This piece is one side of the frame of a tracked robot kit for indoor use. Measured forward from the motor axis along a level line, it joins a gearmotor at 0 (on the inside; boss 7 mm across and 2.5 mm high, two M3 threads 8.5 mm fore and aft), two cross brackets (M4 screws at 27 and 45 mm, and at 117 and 135 mm), and a bearing with a 9 mm square shank at 162 mm, with M4 screws 9 mm above and below it. Outside, a rotating sleeve 8.8 mm across begins 4 mm from the motor's face. The motor stalls at 0.35 N m. A front wheel, on a plate clamped outside by the bearing's screws, pushes back with 25 N, 21.5 mm outside the motor's face. Elsewhere the kit's 9 mm grid of M4 holes should continue. The yearly need is 6,000, half of them for each side.

The sleeve leaves just under 4 mm for the thickness, so I take 3.5 mm. That also swallows the motor's boss, which centres in a 7.2 mm hole.

The piece is a flat strip of 188.6 × 27 mm, wide enough for three rows of 4.2 mm holes. The front wheel's push acts 19.75 mm from the strip's middle: 25 × 19.75 = 494 N mm. The weakest section, at the bearing's square hole, keeps 9.6 mm of width and 19 mm³, which gives 26 MPa. ABS yields near 40 MPa, and its low moulding shrinkage helps to hold the 162 mm between axles. At stall each motor screw carries 350/17 = 21 N.

I mould it with 1° of draft both ways from the middle plane. The strip is then the same from either face, and one mould serves left and right. Two grid holes beside the motor axis give way to the M3 clearance holes, which would otherwise run into them.

CAD program (CadQuery, mm):

```python
"""Side rail. x runs forward from the strip's middle and y up: the motor axis lies at x = -81, the bearing at x = 81."""

import cadquery as cq

GRID = 9
HOLE = 4.2
HOLE_CHAMFER = 0.3
SQUARE = 9
STRIP_W = 3 * GRID
STRIP_T = 3.5
STRIP_R = 3
STRIP_SHORT = 0.4  # a strip is this much shorter than its holes' pitches
EDGE_R = 0.5
DRAFT = 1
RAIL_HOLES = 21
ROAD_COLUMN = 18
MOTOR_HOLES = 17
MOTOR_CLEAR = 3.4
MOTOR_PILOT = 7.2


def strip_blank(holes, thickness):
    """A strip along x, drafted both ways from its middle plane."""
    outline = cq.Sketch().rect(holes * GRID - STRIP_SHORT, STRIP_W).vertices().fillet(STRIP_R)
    return (
        cq.Workplane("XY")
        .placeSketch(outline)
        .extrude(thickness / 2, taper=DRAFT)
        .faces(">Z")
        .edges()
        .fillet(EDGE_R)
        .mirror("XY", union=True)
    )


def grid_holes(holes, without=()):
    """Hole centres of a strip, less the (column, row) pairs named."""
    return [((column - (holes - 1) / 2) * GRID, row * GRID) for column in range(holes) for row in (-1, 0, 1) if (column, row) not in without]


def mouths(part, *diameters):
    """The edges of all round holes of those sizes."""
    return part.edges("%CIRCLE").filter(lambda edge: any(abs(2 * edge.radius() - diameter) < 0.01 for diameter in diameters))


axle = ROAD_COLUMN * GRID / 2
rail = (
    strip_blank(RAIL_HOLES, STRIP_T)
    .pushPoints(grid_holes(RAIL_HOLES, without=[(0, 0), (1, 0), (2, 0), (19, 0)]))
    .circle(HOLE / 2)
    .cutBlind(STRIP_T, both=True)
    .pushPoints([(axle, 0)])
    .rect(SQUARE, SQUARE)
    .cutBlind(STRIP_T, both=True)
    # seat for the 25 mm gearmotor's face
    .pushPoints([(-axle, 0)])
    .circle(MOTOR_PILOT / 2)
    .cutBlind(STRIP_T, both=True)
    .pushPoints([(-axle - MOTOR_HOLES / 2, 0), (-axle + MOTOR_HOLES / 2, 0)])
    .circle(MOTOR_CLEAR / 2)
    .cutBlind(STRIP_T, both=True)
)

result = mouths(rail, HOLE, MOTOR_PILOT).chamfer(HOLE_CHAMFER)
```
